- Clamps the inner rings of a spindle's front bearings, and keeps dust out of them at 18,000 rpm.
- Datum: the face it presses on, a ring of Ø61.4 outside; z toward the tool.
- Shaft: ground journal Ø40.002 up to z 2.5, then M40 x 1.5 thread from z 6.5 to 18.5. Spanner flats start at z 19.5 and stay free.
- Fixed cover around it: bore Ø50.6 from z 0.5 to 5.5, then Ø57.6 to its front face at z 8.5. The cover's pin holes, on Ø69, stay reachable.
- The spindle's balance must be trimmed here after assembly, from the front.
- Wood dust and metal chips. 3,000 a year.

A thread alone centres poorly, and an off-centre nut shakes at 18,000 rpm. So behind the M40 thread there is a 4 mm long pilot of 40.02 mm that sits on the ground journal. Face, pilot and thread are turned in one chucking from C45, then blackened.

The dust seal must not rub at this speed. The hub is 50 mm and the lip 57 mm, each 0.3 mm inside the cover. In front a 63 mm disc overhangs the mouth at 0.5 mm and throws dust outward. It ends short of the cover's pin holes.

Four pin holes, 3.5 mm wide and 4 mm deep on a 47.5 mm circle, take the spanner and leave 2 mm of metal on either side. Below each, the hole goes on as an M3 thread for a small balancing screw. The nut is 16.5 mm long, which keeps it 3 mm from the flats.

The model, in OpenSCAD:

```openscad
// Flinger nut. Here z runs away from the tool, against the brief's z, and the face that presses lies at z = -32.5.

$fn = 192;

TAP_DRILL = 2.5;
FRONT_ID = 40;
FRONT_Y = -29;
SEAL_L = 3.5;
END_GAP = 0.5;
SLIP = 0.02;
EDGE = 0.5;
NOSE_Y = -41;
FLINGER_PINS = 47.5;
PINS = 4;
PIN_D = 3.5;
PIN_DEEP = 4;
FLINGER_D = 55;
FLINGER_Y = -49;
DISC_D = 63;
DISC_Y = -44;
LIP_D = 57;
LIP_L = 2.5;
FLINGER_HUB = 50;
PILOT_L = 4;
TRIM_THREAD = 3;  // under the flinger's pin holes, for balancing screws
TRIM_DEPTHS = [8, 9];  // thread: its depth, and the drill's
ER_THREAD = 40;
eps = 0.01;

// One diameter of a turned profile, with a chamfer at either end (negative in a bore).
function land(d, start, end, first = 0, last = 0) = [
    if (first != 0) [d - 2 * first, start],
    [d, start + abs(first)],
    [d, end - abs(last)],
    if (last != 0) [d - 2 * last, end]
];

// The profile of a blind hole with the drill's point.
function drilled(d, depth, start = 0) =
    [[d, start], [d, depth], [0, depth + d / 2 / tan(59)]];

function reversed(points) = [for (i = [len(points) - 1 : -1 : 0]) points[i]];

// Profiles are lists of [diameter, z].
module turned(outside, inside) {
    rotate_extrude()
        polygon([for (p = concat(outside, reversed(inside))) [p[0] / 2, p[1]]]);
}

module tapped_hole(d, depths) {
    turned(concat(land(d, -eps, depths[0]), drilled(TAP_DRILL, depths[1], depths[0])),
           [[0, -eps]]);
}

SEAL_Y = FRONT_Y - SEAL_L;
FLINGER_FRONT = concat(
    land(FLINGER_D, FLINGER_Y, DISC_Y, EDGE),
    land(DISC_D, DISC_Y, NOSE_Y - END_GAP, EDGE));
FLINGER_BACK = concat(
    land(LIP_D, NOSE_Y - END_GAP, NOSE_Y + LIP_L),
    land(FLINGER_HUB, NOSE_Y + LIP_L, SEAL_Y, 0, EDGE));
FLINGER_PILOT = land(FRONT_ID + SLIP, SEAL_Y - PILOT_L, SEAL_Y, 0, -EDGE);  // centres the nut on the journal

difference() {
    turned(concat(FLINGER_FRONT, FLINGER_BACK),
           concat(land(ER_THREAD, FLINGER_Y, SEAL_Y - PILOT_L, -EDGE), FLINGER_PILOT));
    for (i = [0 : PINS - 1])
        rotate([0, 0, i * 360 / PINS])
            translate([FLINGER_PINS / 2, 0, FLINGER_Y]) {
                turned(drilled(PIN_D, PIN_DEEP, -eps), [[0, -eps]]);
                tapped_hole(TRIM_THREAD, TRIM_DEPTHS);
            }
}
```
